The cover of our folding quadcopter closes the body, holds the four arms down and guides the power button. It is what the customer sees.

Take the product's underside as z = 0 and its middle as x = y = 0. Nothing may rise above z = 25. Four posts stand at (±24.8, ±24.8), 5.0 mm across at their tops at z = 19.6; 1.4 mm screws come up through them. The arms turn on these posts, and the tops of their roots, 5.4 mm in radius, must be held at z = 14.8. A spring below pushes each root up with 3.5 N at rest and about 10 N while the arm swings, 4.7 mm from the pivot, at 225° from the open arm. Blade tips pass 4.9 mm from the pivot on the rotor's side. Folded rotors reach z = 19.8.

A square tower, 28 mm outside, ends at z = 20.4 and needs pressing down. The button is 7.3 mm across at (0, -6.3), its top is at z = 24.5, and its flange of 8.9 mm has its upper face at z = 23.4. The flange's edge has a round notch, 1.4 mm across, centred at (0, -10.85).

Yearly need: 50,000.

Folded rotors stop at z = 19.8, so the rim can sit at 20.4 and the shell stays a shallow dish. It is moulded in ABS with a 1 mm wall, and all its inner features point down, so the tool needs no slides.

Over each post hangs a sleeve, 7.3 mm outside, whose foot bears on the arm's root at z = 14.8. It leaves about 1.2 mm to the blade tips. Inside it a boss meets the post's top and takes the screw, so no fastener shows from above.

The spring pushes outside the sleeve's foot and would tip the root. Two ribs at 225° and 290° widen the seat to a radius of 5.2 mm there, away from the blades. The first lies right over the spring and reaches 0.5 mm past it. At 240° it would not reach far enough round: at 225° the line from rib to sleeve foot would be only 4.4 mm from the pivot, 0.3 mm short of the spring, and an arm without lift could sag. An arm of about 4 g, with its weight centred some 25 mm out, pulls down with 0.9 N mm about the rib's end; the spring at rest holds it up with 3.5 × 0.5 = 1.75 N mm.

A square rib presses on the tower. The ridge round the button is at z = 24.6, so the button lies 0.1 mm under it, and rings over the pivots rise to 25 mm. A flat thing laid on top can't switch the drone on. A small peg beside the hole keeps the button from turning.

The model, in CadQuery:

```python
"""Top shell."""

import math
import cadquery as cq

DISC_R, HEIGHT = 32.5, 25
PIVOT_SQUARE = 49.6
PIVOT_R = PIVOT_SQUARE / math.sqrt(2)
ARM_ANGLES = (45, 135, 225, 315)
DRAFT = 0.6
ARM_Z = 11.1
RIM_Z = 20.4
ROUND_FLANK = ((0, 0), (0.03, 0.62), (0.3, 0.96), (1, 1))
LOBE_FLANK = ((0, 0), (0.02, 0.85), (0.02, 0.72), (1, 1))
TOP_WALL, RIM_ROUND, DOME_R, COVE_AT, COVE_R = 1, 1.3, 38, (23.6, 22.6), 3.2  # the disc's section: rim, dome, and the cove that rises to the inner circle
CIRCLE_Z, CROWN_Z, RIDGE_Z = 23.4, 23.7, 24.6
CEILING_Z = RIDGE_Z - TOP_WALL
RIDGE_NOSE, RIDGE_NOTCH, RIDGE_TAIL = (0, 24.4, 1.3), (8.7, -21.2, 2.4), (0, -22.8, 2.8)
RIDGE_SIDE = ((2.4, 24.2, 1.3), (4.2, 23.3, 1.4), (5, 21, 1.8), (5.5, 18.2, 2), (6.6, 12, 2.2), (8.4, 5, 2.3), (10.9, -1.1, 2.3),
              (14.5, -6.1, 2.3), (19.2, -9.7, 2.3), (24, -12.5, 2.3), (28.7, -15.8, 2.3), (31.8, -20.2, 2.1), (32.7, -24.6, 2),
              (31.4, -29.1, 2), (28, -32, 2), (23.4, -32.9, 2.1), (18.6, -32, 2.3), (14.4, -29.4, 2.4), (11.2, -25.6, 2.4))
LOBE_TIP, LOBE_SIDE, LOBE_CORNER, LOBE_BACK = 7.2, ((6.5, 3), (5, 5.2), (1.5, 8), (-3.7, 9.7)), (-7, 10), 12.7  # from the pivot, along its arm
LOBE_CREST_R = 5.1
FRONT_RING, REAR_RING = (5.45, 3.6, 3.45), (5.65, 4.3, 3.25)  # radii: outside, mouth and floor of the recess
PIN_HOLES, PIN_HOLE_D = ((-16.4, 10.7), (16.4, 10.7), (0, -17.3)), 0.5
BUTTON_AT = (0, -6.3)
BUTTON_D = 7.3
BUTTON_PEG = (0, -4.55)
POST_Z = 19.6
POST_BOSS_D = 3.1
BODY_SCREW = (1.4, 4)
SLEEVE_D = 7.3
SLEEVE_BORE = 5.4
SLEEVE_RIB_ANGLES, SLEEVE_RIB_R, SLEEVE_RIB_T = (225, 290), 5.3, 1.1  # they widen the root's seat on the spring's side; the first lies over the spring
TOWER_W = 28
TOWER_CORNER = 3.5
ARM_WALL = 0.7
MOTOR_D = 6
TUBE_R = MOTOR_D / 2 + ARM_WALL


def turn(angle):
    return cq.Location((0, 0, 0), (0, 0, 1), angle)


PIVOTS = [turn(angle) * cq.Location((PIVOT_R, 0, 0)) for angle in ARM_ANGLES]


def pilot(screw):
    """The hole in which a self-tapping screw cuts its thread."""
    return round(0.8 * screw[0], 1)


def mound(runs, z0, z1, flank, wall=0.0, centre=None):
    """A body with a flat top at z1 and rounded flanks, on an outline at z0. Each run of (x, y, flank width) is a curve up to the next run.
    With wall: the room inside it, open at z0. With centre: the flanks rise toward that point."""
    rows = [row for run in runs for row in run]
    foot = [cq.Vector(x, y, 0) for x, y, _ in rows]
    spans = []
    for before, point, after, row in zip(foot[-1:] + foot[:-1], foot, foot[1:] + foot[:1], rows):
        a, b = (cq.Vector(-step.y, step.x, 0).normalized() for step in (point - before, after - point))
        inward = (a + b) * (1 / (1 + a.dot(b)))
        toward = (cq.Vector(*centre, 0) - point).normalized() if centre else inward
        spans.append((point + inward * wall, point + toward * row[2]))
    low, high = z0 - 0.2 * bool(wall), z1 - wall
    width, height = sum(row[2] for row in rows) / len(rows), z1 - z0
    guide = cq.Edge.makeBezier([cq.Vector(across * width, up * height, 0) for across, up in flank])
    sections = []
    for k in range(11):
        spot = guide.positionAt(k / 10)
        across, up = spot.x / width, spot.y / height
        points = [start + (crest - start) * across + cq.Vector(0, 0, low + (high - low) * up) for start, crest in spans]
        edges, first = [], 0
        for run in runs:
            spots = [i % len(rows) for i in range(first, first + len(run) + 1)]
            steps = [(foot[i] - foot[j]).Length for i, j in zip(spots, spots[1:])]
            curve = [points[i] for i in spots]
            if len(curve) == 3:
                edges.append(cq.Edge.makeThreePointArc(*curve))
            else:
                edges.append(cq.Edge.makeSpline(curve, parameters=[float(sum(steps[:i])) for i in range(len(spots))]))
            first += len(run)
        sections.append(cq.Wire.assembleEdges(edges))
    return cq.Solid.makeLoft(sections)


def top_form(wall=0.0):
    """The top shell's outer form: disc, raised circle, Y-shaped ridge and the two front lobes. With wall: the room under it."""
    left = [(-x, y, w) for x, y, w in RIDGE_SIDE]
    ridge = [[RIDGE_NOTCH, *RIDGE_SIDE[::-1], RIDGE_NOSE, *left], [(-RIDGE_NOTCH[0], *RIDGE_NOTCH[1:]), RIDGE_TAIL]]
    outer = [(LOBE_CORNER[0], -LOBE_CORNER[1]), *[(u, -v) for u, v in LOBE_SIDE[::-1]], (LOBE_TIP, 0), *LOBE_SIDE]
    lobe = [[(u, v, math.hypot(u, v) - LOBE_CREST_R) for u, v in run] for run in (outer, [LOBE_CORNER, (-LOBE_BACK, 0)])]
    low = RIM_Z - 0.2 * bool(wall)
    (cove_r, cove_z), rim_r = COVE_AT, DISC_R - wall
    drop = DOME_R - wall - math.sqrt((DOME_R - wall) ** 2 - (rim_r - cove_r) ** 2)
    circle_r = cove_r - math.sqrt((COVE_R + wall) ** 2 - (COVE_R + wall - CIRCLE_Z + cove_z) ** 2)

    crown_top = cq.Vector(0, CROWN_Z - wall, 0)
    circle_edge = cq.Vector(circle_r, CIRCLE_Z - wall, 0)
    cove_foot = cq.Vector(cove_r, cove_z - wall, 0)
    dome_end = cq.Vector(rim_r - 0.03, cove_z - wall - drop, 0)
    outward = cq.Vector(1, 0, 0)
    dome = cq.Edge.makeTangentArc(cove_foot, outward, dome_end)
    cove = cq.Edge.makeTangentArc(cove_foot, outward * -1, circle_edge)
    crown = cq.Edge.makeTangentArc(crown_top, outward, circle_edge)
    sides = cq.Wire.makePolygon([dome_end, cq.Vector(rim_r, low, 0), cq.Vector(0, low, 0), crown_top])
    section = (
        cq.Sketch()
        .face(cq.Wire.assembleEdges([crown, cove, dome, *sides.Edges()]))
        .vertices(cq.selectors.NearestToPointSelector(dome_end.toTuple()))
        .fillet(RIM_ROUND - wall)
    )
    form = cq.Workplane("XZ").placeSketch(section).revolve(360, (0, 0, 0), (0, 1, 0))
    form = form.union(mound(ridge, RIM_Z, RIDGE_Z, ROUND_FLANK, wall))
    front_lobe = mound(lobe, RIM_Z, RIDGE_Z, LOBE_FLANK, wall, centre=(0, 0))
    for pivot in PIVOTS[:2]:
        form = form.union(front_lobe.moved(pivot))
    return form


def tower_wall(z0, z1, thickness):
    """A square wall in line with the tower's, of this thickness at z0 and thicker toward z1."""
    inner_w = TOWER_W - 2 * thickness
    outside = cq.Sketch().rect(TOWER_W, TOWER_W).vertices().fillet(TOWER_CORNER)
    inside = cq.Sketch().rect(inner_w, inner_w).vertices().fillet(TOWER_CORNER - thickness)
    base = cq.Workplane("XY", origin=(0, 0, z0))
    room = base.placeSketch(inside).extrude(z1 - z0, taper=DRAFT)
    return base.placeSketch(outside).extrude(z1 - z0, taper=-DRAFT).cut(room)


def turned(profile):
    """An upright round body from its (radius, z) corners."""
    return cq.Workplane("XZ").polyline(profile).close().revolve(360, (0, 0, 0), (0, 1, 0))


sleeve_z, ceiling = ARM_Z + TUBE_R, CEILING_Z
shell = top_form()
for places, (outside, mouth, floor) in ((PIVOTS[:2], FRONT_RING), (PIVOTS[2:], REAR_RING)):
    corners = [(floor - 0.1, RIDGE_Z - 0.5), (outside + 0.1, RIDGE_Z - 0.5), (outside - 0.1, HEIGHT), (mouth, HEIGHT), (floor + 0.05, RIDGE_Z + 0.2),
               (floor, RIDGE_Z - 0.05)]
    section = cq.Sketch().polygon(corners + corners[:1]).vertices(">Y").fillet(0.2)
    ring = cq.Workplane("XZ").placeSketch(section).revolve(360, (0, 0, 0), (0, 1, 0))
    for pivot in places:
        shell = shell.union(cq.Workplane(obj=ring.val().moved(pivot)))
shell = shell.cut(top_form(TOP_WALL))

# Rib that bears on the tower
shell = shell.union(tower_wall(RIM_Z, RIDGE_Z, TOP_WALL).intersect(top_form(TOP_WALL / 2)))

# Sleeves and screw bosses for the four posts
sleeve = turned([
    (SLEEVE_BORE / 2 + 0.12, sleeve_z), (SLEEVE_D / 2 - 0.3, sleeve_z), (SLEEVE_D / 2, sleeve_z + 0.3), (SLEEVE_D / 2 + 0.14, ceiling + 0.2),
    (pilot(BODY_SCREW) / 2, ceiling + 0.2), (pilot(BODY_SCREW) / 2, POST_Z), (POST_BOSS_D / 2, POST_Z), (POST_BOSS_D / 2 + 0.05, ceiling - 0.2),
    (SLEEVE_BORE / 2 - 0.09, ceiling - 0.2), (SLEEVE_BORE / 2, sleeve_z + 0.3),
])
for pivot in PIVOTS:
    shell = shell.union(cq.Workplane(obj=sleeve.val().moved(pivot)))

# Two ribs of each sleeve widen its seat on the arm's root, on the side where the spring pushes
rib_start = SLEEVE_BORE / 2 + 0.4
rib = (
    cq.Workplane("XY")
    .center((rib_start + SLEEVE_RIB_R) / 2, 0)
    .rect(SLEEVE_RIB_R - rib_start, SLEEVE_RIB_T)
    .extrude(ceiling + 0.2 - sleeve_z, taper=DRAFT)
    .rotate((0, 0, 0), (1, 0, 0), 180)
    .translate((0, 0, ceiling + 0.2))
)
for pivot in PIVOTS:
    for angle in SLEEVE_RIB_ANGLES:
        shell = shell.union(cq.Workplane(obj=rib.val().moved(pivot * turn(angle))))

# A peg keeps the button from turning
peg = turned([(0, ceiling - 1.6), (0.25, ceiling - 1.6), (0.5, ceiling - 1.2), (0.52, ceiling + 0.2), (0, ceiling + 0.2)])
shell = shell.union(peg.translate((BUTTON_AT[0] + BUTTON_PEG[0], BUTTON_AT[1] + BUTTON_PEG[1], 0)))

holes = (
    cq.Workplane("XY", origin=(0, 0, RIM_Z + 2))
    .pushPoints([BUTTON_AT])
    .circle(BUTTON_D / 2 + 0.2)
    .pushPoints(PIN_HOLES)
    .circle(PIN_HOLE_D / 2)
    .extrude(HEIGHT - RIM_Z)
)
shell = shell.cut(holes)

result = shell
```
